The horizontal arm of a handling robot ends in this plate, which fixes it to the lift carriage. Datum: the middle of the screw pattern, seen from the front.

- Carriage: flat steel, 266 mm wide. M10 threads in two columns at x ±94, seven each at 26 mm pitch, centred on the datum. Two 10 mm pins at (±118, 0) set the arm's position.
- Arm: a 114.3 mm square tube, centred 29 mm above the datum. Two keels under it, 88 mm across, reach 94.2 mm below the datum.
- Room: a gearbox starts 100 mm below the datum; screw heads start 119 mm above it.
- Loads: in a crash stop 7.1 kN m bending downward, or 8.5 kN m sideways; in service 1.95 kN m twist.

We make 100 a year, and the arm must sit level.

Height is what is scarce. The plate has to back tube and keels, yet miss the gearbox. At 194 mm it ends 97 mm below the datum. That leaves 3 mm to the gearbox and a ledge of only 2.8 mm under the keels for weld. At the top there are nearly 11 mm.

It is 270 mm wide and 25 mm thick, plasma cut from S235. Bending downward is the worst case for the screws, and pulls one with about 7.3 kN. Between tube and screw, over 37 mm, that bends a 26 mm strip of plate with about 100 MPa.

Welding pulls the plate's edges toward the arm and would leave the face against the carriage crowned, so that face is ground afterwards. The fourteen 11 mm holes are drilled then, and the two pin holes reamed to 10.03 mm. The pins set the position; the screws only clamp.

CAD program (FreeCAD, mm):

```python
"""Arm flange."""

import FreeCAD as App
import Part
from FreeCAD import Vector

CLEAR = {3: 3.4, 4: 4.5, 5: 5.5, 6: 6.6, 8: 9, 10: 11, 12: 13.5, 16: 17.5}
DOWEL_SLIP = 10.03
ROOT_W = 270
ROOT_H = 194
ROOT_T = 25
ROOT_SCREWS = [(x, 26 * k) for x in (-94, 94) for k in range(-3, 4)]
ROOT_DOWELS = [(-118, 0), (118, 0)]  # a round and a diamond pin
Z = Vector(0, 0, 1)


def spots(points, z):
    return [Vector(x, y, z) for x, y in points]


def holes(shape, places, d, depth):
    """Holes that go down from each place."""
    return shape.cut([Part.makeCylinder(d / 2, depth, p, -Z) for p in places])


flange = Part.makeBox(ROOT_W, ROOT_H, ROOT_T, Vector(-ROOT_W / 2, -ROOT_H / 2, 0))
corners = [e for e in flange.Edges if abs(e.BoundBox.ZLength - ROOT_T) < 0.01]
flange = flange.makeFillet(8, corners)
flange = holes(flange, spots(ROOT_SCREWS, ROOT_T), CLEAR[10], ROOT_T)
flange = holes(flange, spots(ROOT_DOWELS, ROOT_T), DOWEL_SLIP, ROOT_T)

result = flange.removeSplitter()
Part.show(result)
```
